The first moving link of a palletizing arm turns on a vertical joint and carries a horizontal one. Zero is the centre of its lower rim. The second joint's rim lies at x 158, z 130, and faces +x. Both joints have a 204 mm housing, 1 mm away, and an output flange of 160 mm that enters 23 mm. Each flange has ten cone seats for M12 points, 13.2 mm inside the rim, at 30° steps but with none at 0° and 180°; at 0°, which is toward +x on the first joint and toward +z on the second, it has a 10 mm dowel slot. A lid of 128 mm with a 104 mm spigot and three M3 screws on 116 mm closes an opening at x −24, z 226, leaning back 28°. Cables and a hose pass between the joints. Peak moment is 1,140 Nm, and 48 are needed a year.

Two large sockets at right angles, joined by a hollow bend, suit a casting. At 48 a year sand casting in A356 needs only a pattern and one core; the lid's opening and both sockets support that core and let the sand out.

The body is a smooth quarter bend, about 200 mm across, with 6 mm walls. As a round tube of 190 mm mean diameter it has a modulus near 170,000 mm³, so 1,140 Nm gives about 7 MPa. The lid's opening cuts a 100 mm gap in that tube, which leaves about 99,000 mm³ and gives about 12 MPa, with its thick rim not counted. The walls are set by casting rather than by stress.

Round the sockets the metal is 22 mm thick, which gives the M12 cone screws their full thread. Ten of them, set 0.3 mm deeper than the flange's seats, draw each flange on to the socket's machined floor, and one reamed 10 mm hole takes the dowel. Seats are cast with 2 mm to spare, then milled to size. The hollow middle leaves a wide path for cables, reached through the lid's opening, which is 100 mm wide behind its 104 mm seat. The outside is tumbled and painted.

CAD program (build123d, mm):

```python
"""Shoulder."""

from collections import namedtuple
from functools import cache
from math import cos, radians, sin, tan
from build123d import *

class Sizes:
    """A group of named sizes."""

    def __init__(self, **sizes):
        vars(self).update(sizes)


PITCH = {3: 0.5, 4: 0.7, 5: 0.8, 6: 1.0, 8: 1.25, 10: 1.5, 12: 1.75, 16: 2.0, 18: 1.0, 20: 1.5, 22: 1.5, 23: 1.0}  # fine from M18 up: sensors, glands, locks, buttons and plugs
POINT = 118
LEAD = 0.5
SHOULDER_RISE, SHOULDER_OUT = 130, 158  # J2 above the J1 face; J2 face from the J1 axis
SEAM, WALL = 1, 6  # gap between links; cast wall
SCORE = Sizes(w=4, deep=1)
COCKPIT = Sizes(d=128, bore=104, pcd=116, tilt=28, x=-24, z=226, cap=12)


def joint_sizes(**given):
    """One size of joint cartridge. Its z runs from the housing's mouth inward; the output is at -z."""
    j = Sizes(**given)
    j.ring = j.hub - 4
    j.z_bearing = j.seal + j.spline
    j.z_brim = j.z_bearing + j.bearing
    j.z_carrier = j.z_brim + j.brim
    j.z_seat = j.z_carrier + CARRIER_WALL
    j.z_stator = j.z_seat + 2
    j.z_shield = j.z_stator + j.motor_length + 4
    j.z_brake = j.z_shield + SHIELD
    j.z_board = j.z_brake + BRAKE_FOOT + j.post
    j.z_rings = j.z_board - 3
    j.z_front, j.z_rear = j.z_seat - BALL_WIDTH, j.z_shield - 2
    j.z_disc = j.z_rings - CODE_DISC
    j.z_steady = j.z_disc - FLOAT - j.steady.width
    j.z_sleeve = j.z_steady - FLOAT - SLEEVE_GRIP
    j.z_code = max(j.z_sleeve + 2, j.z_brake + j.brake + 1)
    j.z_radial = CONE_SCREW.lip + j.radial / 2 - j.reach
    j.seat = j.gear + 2 * CARRIER_COLLAR.wall
    j.post_pcd = (j.carrier + j.motor) / 2
    j.throat = j.gear_pcd - 2 * j.gear_screw - 1
    j.nose, j.slot = j.shaft - 3, 2 * round(j.lead / 2 + 2.1)  # the inner seal's track; the leads' slot
    j.back, j.cap_pcd = j.shell - 22, j.shell - 11
    return j


CARRIER_WALL = 10
SHIELD = 8
BRAKE_FOOT = 3
BALL_WIDTH = 7
CODE_DISC, SLEEVE_GRIP, FLOAT = 2, 4, 0.5  # the output's disc; the bearing sleeve's hold on the rotor shaft; the room at each side of the tube bearing's outer ring
CARRIER_COLLAR = Sizes(wall=2, grip=4)  # it reaches over the flexspline's brim, and grips that much of the output bearing
CONE_SCREW = Sizes(step=30, lip=3.5, draw=0.3, point=0.375, lengths=(12, 16, 20, 25))  # ISO 4027; each stands off its seat by draw; its point's length in diameters
Bearing = namedtuple("Bearing", "name bore outside width")
LARGE = joint_sizes(
    name="L", size=45, ratio=160, watts=1500, rated=800, peak=1140, brake_nm=10, amps=60, lead=8, shell=204, length=196, cap=36, hub=160, reach=24, radial=12, dowel=10, dish=101,
    seal=10, spline=19, bearing=30, brim=4, gear=190, gear_pcd=178, gear_screw=6, gear_count=16, gear_bolt=60, gear_dowel=45, ring_pcd=140, ring_screw=8, ring_bolt=45, under=12,
    flex=114, motor=115, motor_length=54, rotor=74, carrier=131, shaft=45, ball=58, ball_name=6809, bore=39, tube=36, tube_wall=3, steady=Bearing(6707, 35, 44, 5), brake=22, post=35, post_screw=4,
    grams=Sizes(outer=1750, inner=1500, flex=520, spline=1230, wave=760, stator=1750, rotor=520, brake=900, disc=110))
SHOULDER_BEND = Sizes(pivot=(114, 20), first=(12, 216), last=(12, 208), swell=38, seams=56)
Drill = namedtuple("Drill", "at along d depth tap thread pitch sink ream", defaults=(0, 0, 0, 0, False))
UP = (0, 0, 1)


def tapped(at, along, m, thread, through=False, fine=0):
    """A metric thread, drilled three pitches deeper; a through one is tapped two pitches past its wall."""
    pitch = fine or PITCH[m]
    thread += 2 * pitch * through
    return Drill(at, along, round((m - pitch) * 20) / 20, thread + 3 * pitch, m, thread, pitch)


def circle_of(pcd, count, start=0):
    return [(pcd / 2 * cos(radians(start + 360 * k / count)), pcd / 2 * sin(radians(start + 360 * k / count))) for k in range(count)]


def radial_places(frame, d, z, angles=range(30, 360, 60)):
    """Places round the z of frame on diameter d, each with its z pointing outward."""
    return [frame * Rot(0, 0, angle) * Pos(d / 2, 0, z) * Rot(0, 90, 0) for angle in angles]


def mouth(place):
    """The point and the inward direction of a hole whose place has its z pointing out of the work."""
    return tuple(place.position), tuple(-place.z_axis.direction)


def cone_places(frame, d, z):
    """An output's ten cone screws stand in opposite pairs; its one dowel stands on +x."""
    return radial_places(frame, d, z, [angle for angle in range(0, 360, CONE_SCREW.step) if angle % 180])


def sketch(points, plane=Plane.XY):
    with BuildSketch(plane) as outline:
        with BuildLine():
            Polyline(*points, close=True)
        make_face()
    return outline.sketch


def half(points):
    """The half section (r, z) of a round piece."""
    return sketch(points, Plane.XZ)


def spun(points):
    with BuildPart() as body:
        revolve(half(points), Axis.Z)
    return body.part


@cache
def make_rod(d, length):
    with BuildPart() as rod:
        pin((0, 0, 0), UP, d, length)
    return rod.part


def drill(holes):
    """Cuts holes, with their drill points, threads and countersinks, from the piece being built."""
    tools = []
    for h in holes:
        r = (h.tap or h.d) / 2
        rim = [(h.sink / 2, 0), (r, h.sink / 2 - r)] if h.sink else [(r, 0)]
        thread = [(r, h.thread), (h.d / 2, h.thread)] if h.tap else []
        tip = h.depth + h.d / 2 / tan(radians(POINT / 2))
        tools.append(Plane(h.at, z_dir=h.along) * spun([(0, -2), (rim[0][0], -2), *rim, *thread, (h.d / 2, h.depth), (0, tip)]))
    add(tools, mode=Mode.SUBTRACT)


def pin(at, along, d, length, mode=Mode.ADD):
    """A cylinder from a point along a direction in the piece being built."""
    with Locations(Plane(at, z_dir=along)):
        Cylinder(d / 2, length, align=(Align.CENTER, Align.CENTER, Align.MIN), mode=mode)


def cap_points(pcd):
    return circle_of(pcd, *CAP_SCREWS)


CAP_SCREWS = (3, 60)
STOCK = 2
Seat = namedtuple("Seat", "frame d depth outer throat", defaults=((),))  # a machined bore; the z of its frame points into the work from a face of diameter outer; throat: (d, depth) of a bore behind it


def cut_seats(seats):
    for s in seats:
        add(s.frame * spun([(0, -1), (s.d / 2 + LEAD, -1), (s.d / 2 + LEAD, 0), (s.d / 2, LEAD), (s.d / 2, s.depth), (0, s.depth)]), mode=Mode.SUBTRACT)
        if s.throat:
            add(s.frame * make_rod(*s.throat), mode=Mode.SUBTRACT)


def score(r, z):
    """(r, z) of a seam in an outline that runs toward +z."""
    return [(r, z - SCORE.w / 2), (r - SCORE.deep, z), (r, z + SCORE.w / 2)]


def socket_room(bore, depth):
    """(r, z) of a cored socket and its shoulder."""
    return [(0, 0), (bore / 2 - STOCK, 0), (bore / 2 - STOCK, depth - STOCK), (bore / 2 - 5, depth - STOCK), (bore / 2 - 5, depth + 4)]


def output_holes(j, frame, d):
    """Of a link's socket for an output flange: the cone screws' threads, and one dowel's hole."""
    z, wall = -j.z_radial - SEAM, (d - j.hub) / 2
    return [*(tapped(*mouth(p), j.radial, wall, True) for p in cone_places(frame, d, z)), Drill(*mouth(*radial_places(frame, d, z, [0])), j.dowel, wall + 3, ream=True)]


def cap_holes(frame, pcd):
    return [tapped(*mouth(frame * Pos(x, y, 0)), 3, 7.5) for x, y in cap_points(pcd)]


def oval(centre, angle, long, wide):
    """A section of a bend, turned by angle from facing +z toward facing +x."""
    with BuildSketch(Plane(centre, x_dir=(cos(angle), 0, -sin(angle)), z_dir=(sin(angle), 0, cos(angle)))) as section:
        with BuildLine():
            Spline(*[(long * x, wide * y) for x, y in circle_of(1, 20)], periodic=True)
        make_face()
    return section.sketch


def fan_ovals(bend, wall):
    """Centre, angle, length and width of the ovals that fan about a bend's pivot."""
    for k in range(13):
        angle = radians(90 * k / 12)
        ease = (1 - cos(2 * angle)) / 2
        near, far = (a + (b - a) * ease for a, b in zip(bend.first, bend.last))
        wide, far = far - near, far + bend.swell * sin(2 * angle) ** 2
        yield Vector(bend.pivot[0], 0, bend.pivot[1]) + Vector(-cos(angle), 0, sin(angle)) * (near + far) / 2, angle, far - near - 2 * wall, wide - 2 * wall


def cut_bend_seams(bend):
    """Two round-bottomed seams that run along a bend, one at each side of its back."""
    for x, y in (circle_of(1, 1, 180 + side * bend.seams)[0] for side in (-1, 1)):
        with BuildLine(mode=Mode.PRIVATE) as path:
            Spline(*(centre + Vector(long * x * cos(angle), wide * y, -long * x * sin(angle)) for centre, angle, long, wide in fan_ovals(bend, SCORE.deep - SCORE.w)))
        with BuildSketch(Plane(path.line @ 0, z_dir=path.line % 0), mode=Mode.PRIVATE) as cutter:
            Circle(SCORE.w)
        sweep(cutter.sketch, path.line, mode=Mode.SUBTRACT)


def fan(bend, wall=0, nose=()):
    """A quarter bend from +z to +x, lofted through its ovals. With a nose, rows (r, x), it runs straight on at both ends."""
    ovals = list(fan_ovals(bend, wall))
    sections, (centre, angle, *_) = [oval(*sizes) for sizes in ovals], ovals[-1]
    with BuildPart() as body:
        loft(sections[:7])
        loft(sections[6:])
        if nose:
            foot = bend_ends(bend)[0]
            loft([oval((0, 0, 0), 0, foot, foot), sections[0]], ruled=True)
            loft([sections[-1], *(oval((x, 0, centre.Z), angle, 2 * r, 2 * r) for r, x in nose)], ruled=True)
    return body.part


def bend_ends(bend):
    """The diameters of a bend's first and last section."""
    return bend.first[1] - bend.first[0], bend.last[1] - bend.last[0]


SHOULDER_SOCKET = Pos(SHOULDER_OUT, 0, SHOULDER_RISE) * Rot(0, -90, 0)
COCKPIT_FRAME = Pos(COCKPIT.x, 0, COCKPIT.z) * Rot(0, -COCKPIT.tilt, 0)


def shoulder_skin():
    with BuildPart() as skin:
        add(fan(SHOULDER_BEND, nose=[*score(LARGE.shell / 2, SHOULDER_OUT - LARGE.reach), (LARGE.shell / 2, SHOULDER_OUT)]))
        add(COCKPIT_FRAME * spun([(0, 0), (COCKPIT.d / 2, 0), (COCKPIT.d / 2 + 12, -45), (0, -45)]))
    return skin.part


def shoulder_room():
    socket, r = socket_room(LARGE.hub, LARGE.reach - SEAM), LARGE.hub / 2 - 5
    with BuildPart() as room:
        add(fan(SHOULDER_BEND, WALL))
        pin((0, 0, 0), UP, 2 * LARGE.shell, LARGE.reach + 4, Mode.SUBTRACT)
        add(COCKPIT_FRAME * spun([(0, 0), (COCKPIT.d, 0), (COCKPIT.d, -13), (0, -13)]), mode=Mode.SUBTRACT)
        revolve(half([*socket, (r, 60), (0, 60)]), Axis.Z)
        add(SHOULDER_SOCKET * spun([*socket, (r + 12, 36), (r + 12, 50), (0, 50)]))
        add(COCKPIT_FRAME * spun([(0, 0), (COCKPIT.bore / 2 - STOCK, 0), (COCKPIT.bore / 2 - STOCK, -60), (0, -60)]))
    return room.part


def shoulder_seats():
    return [*(Seat(frame, LARGE.hub, LARGE.reach - SEAM, LARGE.shell) for frame in (Location(), SHOULDER_SOCKET)), Seat(COCKPIT_FRAME * Rot(180, 0, 0), COCKPIT.bore, 8, COCKPIT.d)]


def shoulder_holes():
    return output_holes(LARGE, Location(), LARGE.shell) + output_holes(LARGE, SHOULDER_SOCKET, LARGE.shell) + cap_holes(COCKPIT_FRAME, COCKPIT.pcd)


@cache
def make_shoulder():
    with BuildPart() as shoulder:
        add(shoulder_skin())
        add(shoulder_room(), mode=Mode.SUBTRACT)
        cut_seats(shoulder_seats())
        drill(shoulder_holes())
        cut_bend_seams(SHOULDER_BEND)
    return shoulder.part


result = make_shoulder()
```
